The lane's 400 V isolator must be within reach on the rear of a transfer bay, on the same hinged door through which staff watch the boats inside; 60 doors are needed a year. The door fills a field 845 mm wide and 1,575 high between seams, 20 in front of frame rails that run behind its upper and lower edges, with a weld-on continuous hinge 1,500 long in a gap of 4 at the right, its fixed leaf 1.85 thick on the frame. From the lower left corner of the field, seen from outside, the isolator snaps into an opening 112 square at (360.5, 203), a swing handle into one 26 × 132 at (78, 520), and a pane 288 × 845 × 4 is centred at (452.5, 765), while an interlock magnet of 250 N holds the door from behind, 14 to 38 from the left seam and just under the upper rail.

Isolator and handle both snap in behind a thin skin, and the interlock pulls on it magnetically, so a folded steel sheet suits all three. I use 1.5 mm DC01, laser-cut with every opening in one pass, folded, welded to its hinge and only then powder coated.

Turning the isolator pushes on the door, so the door must rest on something solid. Its upper and lower flanges are 20 deep and stand on the rails. The side flanges stop at 17.5, which clears the hinge leaf of 1.85 by 0.65. At 18 only 0.15 would be left, less than the 0.2 by which a folded flange may run deep.

The face measures 837 × 1,569, for gaps of 4 at the sides and 3 above and below. The flanges end 4.5 short of each corner, so nothing collides in the press brake.

The window opening is 258 × 815, so the pane laps it by 15 all round. Between the pane's lower edge and the isolator's opening 83 mm of plain sheet remain, enough for the switch's frame and the bond to keep apart.

The door carries 400 V, and a painted hinge is no sure path to earth. So a weld stud M6 × 16 stands on its back at (480, 203), kept free of powder, and from there a flexible green-yellow wire of 4 mm² goes to the frame, 600 long so that the door can open fully. I ask the frame's designer for the same stud on top of the lower rail, 100 from the right seam.

The part in FreeCAD (millimetres):

```python
"""Bay rear isolator door.

The origin is the middle of its outer face: x to the right as seen from outside, y up, z outward.
The heights among the constants are from the floor; the lower seam lies at 965.
"""

import math
import FreeCAD as App
import Part
from FreeCAD import Vector

RIGHT = Vector(1, 0, 0)
BACK = Vector(0, 1, 0)
UP = Vector(0, 0, 1)
SKIN = 20  # face of the doors to face of the rails
SHEET = 1.5
PANEL_BEND = 3
DOOR_DEPTH = 17.5  # of the side flanges: the hinge's fixed leaf, 1.85 thick, lies behind one of them
DOOR_GAP = 4
ROW_GAP = 3
HANDLE_HOLE = (26, 132)
WAIST_SEAM, HEAD_SEAM = 965, 2540
DOOR_WINDOW, WINDOW_Z = (258, 815), 1730
BAY_HIGH_DOOR = dict(width=845, low=WAIST_SEAM, high=HEAD_SEAM, hand=1, latch=HANDLE_HOLE, latch_in=78, latch_z=1485)
ISOLATOR_HOLE = (112, 112)
EARTH_STUD, EARTH_STUD_AT = (6, 16), (57.5, 1168)  # weld stud M6: diameter and length; from the door's middle, and height
BAY_ISOLATOR_DOOR = dict(BAY_HIGH_DOOR, openings=((-30, WINDOW_Z, *DOOR_WINDOW), (62, 1168, *ISOLATOR_HOLE)))


def openings(cuts, z0, z1):
    """Square (x, y, w, h) openings with round corners, from z0 to z1."""
    tools = []
    for x, y, w, h in cuts:
        box = Part.makeBox(w, h, z1 - z0, Vector(x - w / 2, y - h / 2, z0))
        corners = [e for e in box.Edges if abs(e.CenterOfMass.z - (z0 + z1) / 2) < 0.01]
        tools.append(box.makeFillet(min(2 * (z1 - z0), min(w, h) / 4), corners))
    return tools


def folded(width, depth, t, across, r):
    """The section of a folded sheet with two flanges: width runs along across, and r is the inside radius."""
    def at(u, z):
        return across * u + UP * z

    def line(a, b):
        return Part.LineSegment(at(*a), at(*b)).toShape()

    def arc(a, b, c):
        return Part.Arc(at(*a), at(*b), at(*c)).toShape()

    outer = r + t
    edge = width / 2
    inside = edge - t
    bend = edge - outer  # centre of the bends
    k = math.sqrt(0.5)
    return Part.Face(Part.Wire([
        line((edge, -depth), (edge, -outer)),
        arc((edge, -outer), (bend + outer * k, -outer + outer * k), (bend, 0)),
        line((bend, 0), (-bend, 0)),
        arc((-bend, 0), (-bend - outer * k, -outer + outer * k), (-edge, -outer)),
        line((-edge, -outer), (-edge, -depth)),
        line((-edge, -depth), (-inside, -depth)),
        line((-inside, -depth), (-inside, -outer)),
        arc((-inside, -outer), (-bend - r * k, -outer + r * k), (-bend, -t)),
        line((-bend, -t), (bend, -t)),
        arc((bend, -t), (bend + r * k, -outer + r * k), (inside, -outer)),
        line((inside, -outer), (inside, -depth)),
        line((inside, -depth), (edge, -depth)),
    ]))


def tray(w, h, depth=SKIN, cuts=(), t=SHEET, side_depth=None):
    """A panel with its face on z = 0 and four flanges folded toward -z."""
    sheets = []
    for across, along, across_, along_, flange in ((RIGHT, BACK, w, h, side_depth or depth), (BACK, RIGHT, h, w, depth)):
        half = along_ / 2 - PANEL_BEND - t
        section = folded(across_, flange, t, across, PANEL_BEND)
        sheets.append(section.translated(along * -half).extrude(along * (2 * half)))
    panel = sheets[0].fuse(sheets[1]).removeSplitter()
    for tool in openings(cuts, -t, 0):
        panel = panel.cut(tool)
    return panel


def other_hand(leaf):
    return dict(leaf, hand=-leaf["hand"], openings=tuple((-x, *rest) for x, *rest in leaf["openings"]))


def door_cuts(leaf):
    """The openings of a door, about its middle."""
    edge, mid = leaf["hand"] * (leaf["width"] / 2 - leaf["latch_in"]), (leaf["low"] + leaf["high"]) / 2
    cuts = [*leaf["openings"], (edge, leaf["latch_z"], *leaf["latch"])]
    return [(x, z - mid, *size) for x, z, *size in cuts]


def door(leaf, t=SHEET):
    """Its upper and lower flanges stop it on the frame; those at its sides clear the hinge."""
    return tray(leaf["width"] - 2 * DOOR_GAP, leaf["high"] - leaf["low"] - 2 * ROW_GAP, SKIN, door_cuts(leaf), t, DOOR_DEPTH)


def make_bay_rear_isolator_door():
    (d, length), (x, z) = EARTH_STUD, EARTH_STUD_AT
    foot = Vector(x, z - (WAIST_SEAM + HEAD_SEAM) / 2, -SHEET)
    return door(other_hand(BAY_ISOLATOR_DOOR)).fuse(Part.makeCylinder(d / 2, length, foot, UP * -1))


result = make_bay_rear_isolator_door()
Part.show(result)
```
